- Front ring of an outdoor light: clamps the window and carries a barn door.
- Datum: light axis; z = 0 at the seats on the housing, forwards positive.
- Housing: eight 9 mm seats at radius 124 mm, from 22.5° in steps of 45°. M5 screws come through from behind and reach 10 mm past z = 0. Behind the seats stands a spigot of radius 129 (z -7 to -4), then a flange of radius 132 at z -7.
- Window: radius 116, front face at z 12.5 when clamped. Its silicone edge channel reaches from radius 109.5 to 118, lies 2 mm thick on the glass and wants 20% squeeze. It pushes back with about 1.5 kN.
- Light leaves from radius 101 at z -0.6, up to 15° outwards.
- Barn door: four M3 screws at radius 126, at 0, 90, 180 and 270°.
- Yoke arms stand 139 mm either side of the axis.
- Water jets, -20 to 40 °C; 4,000 a year.

The gasket must get the same squeeze every time, so the screws tighten against metal. Eight bosses stop on the housing's seats, and the clamping lip then lies at z = 14.1, which leaves 1.6 mm for the 2 mm gasket. The skirt ends 0.3 mm short of the flange, so that it can't touch first.

A380 die casting is to form the lip, the skirt of about 3 mm, the bosses and the ears in one shot; powder coat protects it. The ears taper two ways, so that both halves of the die let go: outside the skirt they widen by 1° towards the rear; inside it they narrow, from 10 mm across under the front face to 9.7 mm at the rear end. With the outer taper carried on inside the skirt, they would widen there by about 0.13 mm a side over 7.5 mm and lock on the rear core. The skirt covers the spigot with 0.5 mm of room and sheds water past the joint.

The opening has a radius of 107 mm and widens by 5° towards the front, which clears the 15° rays from the outer lenses. The M5 threads are 12 mm deep and blind, so they open no way in for water. The bosses stand about 0.8 mm outside the gasket and centre the window. Four ears carry blind M3 threads, 6 mm deep. The front step also has four blind 2.5 mm holes.

The model, in FreeCAD:

```python
"""Bezel. z runs forwards along the light axis; the seats on the housing, z = 0 in the brief, are at z = 33.5 here."""

from math import cos, radians, sin, sqrt, tan

import FreeCAD as App
import Part
from FreeCAD import Vector


def polar(r, angle):
    return r * cos(radians(angle)), r * sin(radians(angle))


def ring(r, count, start):
    return [polar(r, start + 360 * k / count) for k in range(count)]


TAP_DRILL = {3: 2.5, 4: 3.3, 5: 4.2, 8: 6.8, 12: 10.5}
DRILL_POINT = 140
WALL, DRAFT = 3, 2  # of the castings
PARTING_Z = 26.5
SPIGOT_R = 129
JOINT_Z = 33.5
LEDGE_Z = 40.4
SCREWS, SCREW_START, BEZEL_SCREW_R = 8, 22.5, 124
BEZEL_SCREWS = ring(BEZEL_SCREW_R, SCREWS, SCREW_START)
BOSS_D = {3: 7.5, 4: 9, 5: 10, 8: 16, 12: 18}
THREAD_L = {3: 8, 4: 12, 5: 12, 8: 15}  # blind threads
DRILL_L = {3: 10, 4: 14.5, 5: 15, 8: 18.5}
BEZEL_R, BEZEL_REAR, BEZEL_Z = 132.5, PARTING_Z + 0.3, 57
SHOULDER_Z, FACE_R = 38, 127.5
OPENING_R, STEP_R, STEP_Z, LIP_R = 107, 118, 54, 114.5
EAR_R, EAR_D, EAR_DEPTH = 126, 10, 13
EARS = ring(EAR_R, 4, 0)
PIN_HOLES, PIN_HOLE_D, PIN_HOLE_DEPTH = ring(112, 4, 45), 2.5, 3.5
GLASS_T = 4
GASKET_T = 2
SQUEEZE = 0.4
GLASS_Z = LEDGE_Z + GASKET_T - SQUEEZE
SEAT_Z = GLASS_Z + GLASS_T + GASKET_T - SQUEEZE
SHORT_THREAD, SHORT_DRILL = {3: 6, 4: 8}, {3: 7.5, 4: 10}  # for short screws


def lean(height, angle=DRAFT):
    return height * tan(radians(angle))


def bosses(places, d, seat, root, draft=DRAFT):
    """Round bosses, d across at the seat, which widen toward the root."""
    low, high = sorted((seat, root))
    wide = d / 2 + lean(high - low, draft)
    radii = (d / 2, wide) if seat < root else (wide, d / 2)
    return [Part.makeCone(*radii, high - low, Vector(x, y, low)) for x, y in places]


def revolved(wire):
    return Part.Face(wire).revolve(Vector(0, 0, 0), Vector(0, 0, 1), 360)


def blind_holes(places, z, way, d, depth, drill=None, drilled=None):
    """Holes from the face at z, running along way (1 or -1): d wide to depth, then a narrower drill with its point."""
    drill, drilled = drill or d, drilled or depth
    outline = [(0, 0), (d / 2, 0), (d / 2, depth), (drill / 2, depth), (drill / 2, drilled), (0, drilled + lean(drill / 2, 90 - DRILL_POINT / 2))]
    points = [Vector(r, 0, way * h) for r, h in dict.fromkeys(outline)]
    hole = revolved(Part.makePolygon(points + points[:1]))
    return [hole.translated(Vector(x, y, z)) for x, y in places]


def tapped(places, z, way, m, short=False):
    return blind_holes(places, z, way, m, (SHORT_THREAD if short else THREAD_L)[m], TAP_DRILL[m], (SHORT_DRILL if short else DRILL_L)[m])


def chamfer(before, corner, after, size):
    """The two points that replace a corner of the section."""
    return [corner + (p - corner).normalize() * size for p in (before, after)]


def fillet(before, corner, after, r):
    """Start, middle and end of the arc that rounds a corner of the section."""
    u, v = (before - corner).normalize(), (after - corner).normalize()
    half = u.getAngle(v) / 2
    middle = corner + (u + v).normalize() * (r / sin(half) - r)
    return corner + u * (r / tan(half)), middle, corner + v * (r / tan(half))


def rectangle(length, width, z):
    x, y = length / 2, width / 2
    return Part.makePolygon([Vector(-x, -y, z), Vector(x, -y, z), Vector(x, y, z), Vector(-x, y, z), Vector(-x, -y, z)])


def bezel_section():
    skirt_r, shoulder_r = SPIGOT_R + 0.5, BEZEL_R - lean(SHOULDER_Z - BEZEL_REAR, 1.5)
    under_z = BEZEL_Z - WALL - 2
    rear, shoulder = Vector(BEZEL_R, 0, BEZEL_REAR), Vector(shoulder_r, 0, SHOULDER_Z)

    # the shoulder's arc carries on from the draft of the rear and aims at the rim's sharp corner
    along = (shoulder - rear).normalize()
    inward = Vector(-along.z, 0, along.x)
    chord = Vector(FACE_R + 1, 0, BEZEL_Z) - shoulder
    shoulder_arc_r = chord.dot(chord) / (2 * chord.dot(inward))
    center = shoulder + inward * shoulder_arc_r

    # the rim's fillet touches that arc and the front face
    rim_r = 3
    rim_z = BEZEL_Z - rim_r
    rim = Vector(center.x + sqrt((shoulder_arc_r - rim_r) ** 2 - (rim_z - center.z) ** 2), 0, rim_z)
    outward = (rim - center).normalize()
    rim_start, rim_end = center + outward * shoulder_arc_r, Vector(rim.x, 0, BEZEL_Z)
    rim_middle = rim + (outward + Vector(0, 0, 1)).normalize() * rim_r
    shoulder_middle = center + (outward - inward).normalize() * shoulder_arc_r

    step_top, step = Vector(STEP_R + 1.5, 0, BEZEL_Z), Vector(STEP_R, 0, STEP_Z)
    lip_top = Vector(OPENING_R + lean(STEP_Z - SEAT_Z, 5), 0, STEP_Z)
    opening, lip = Vector(OPENING_R, 0, SEAT_Z), Vector(LIP_R, 0, SEAT_Z)
    lip_root, eaves = Vector(LIP_R + 1, 0, under_z - 1), Vector(FACE_R - WALL / 2, 0, under_z)
    skirt = Vector(skirt_r - 0.5, 0, SHOULDER_Z)
    lip_arc = fillet(lip, lip_root, eaves, 1)
    eaves_arc = fillet(lip_root, eaves, skirt, 1)
    front = [
        rim_end,
        *chamfer(rim_end, step_top, step, 0.6),
        *chamfer(step_top, step, lip_top, 0.6),
        *chamfer(step, lip_top, opening, 0.6),
        opening,
        lip,
        lip_arc[0],
    ]
    return Part.Wire(
        [
            Part.LineSegment(rear, shoulder).toShape(),
            Part.Arc(shoulder, shoulder_middle, rim_start).toShape(),
            Part.Arc(rim_start, rim_middle, rim_end).toShape(),
            *Part.makePolygon(front).Edges,
            Part.Arc(*lip_arc).toShape(),
            Part.LineSegment(lip_arc[2], eaves_arc[0]).toShape(),
            Part.Arc(*eaves_arc).toShape(),
            *Part.makePolygon([eaves_arc[2], skirt, Vector(skirt_r, 0, BEZEL_REAR), rear]).Edges,
        ]
    )


def bezel_casting():
    under_z = BEZEL_Z - WALL - 2
    bezel = revolved(bezel_section())
    # the ears widen towards the rear outside the skirt and narrow inside it, so that both halves of the die let go
    inside = Part.makeCylinder(FACE_R + 1, under_z)  # its edge runs within the skirt's wall
    parts = [ear.cut(inside) for ear in bosses(EARS, EAR_D, BEZEL_Z, BEZEL_Z - EAR_DEPTH, 1)]
    parts += bosses(EARS, EAR_D - 0.3, BEZEL_Z - EAR_DEPTH, under_z + 1, 1)
    # bosses that grow out of the skirt and also centre the window
    parts += bosses(BEZEL_SCREWS, BOSS_D[5], JOINT_Z, under_z + 1, 1)
    height = BEZEL_Z - EAR_DEPTH - JOINT_Z + 2
    spread = 2 * lean(height, 1)
    rib = Part.makeLoft(
        [
            rectangle(BOSS_D[5] / 2, BOSS_D[5] - 2, 0),
            rectangle(BOSS_D[5] / 2 + spread, BOSS_D[5] - 2 + spread, height),
        ],
        True,
    )
    rib = rib.translated(Vector(BEZEL_SCREW_R + BOSS_D[5] / 2 - 1, 0, JOINT_Z))
    parts += [rib.rotated(Vector(0, 0, 0), Vector(0, 0, 1), SCREW_START + 360 * k / SCREWS) for k in range(SCREWS)]
    return bezel.fuse(parts).removeSplitter()


holes = tapped(BEZEL_SCREWS, JOINT_Z, 1, 5)
holes += tapped(EARS, BEZEL_Z, -1, 3, short=True)  # threads for a barn door
holes += blind_holes(PIN_HOLES, STEP_Z, -1, PIN_HOLE_D, PIN_HOLE_DEPTH)

result = bezel_casting().cut(holes)
Part.show(result)
```
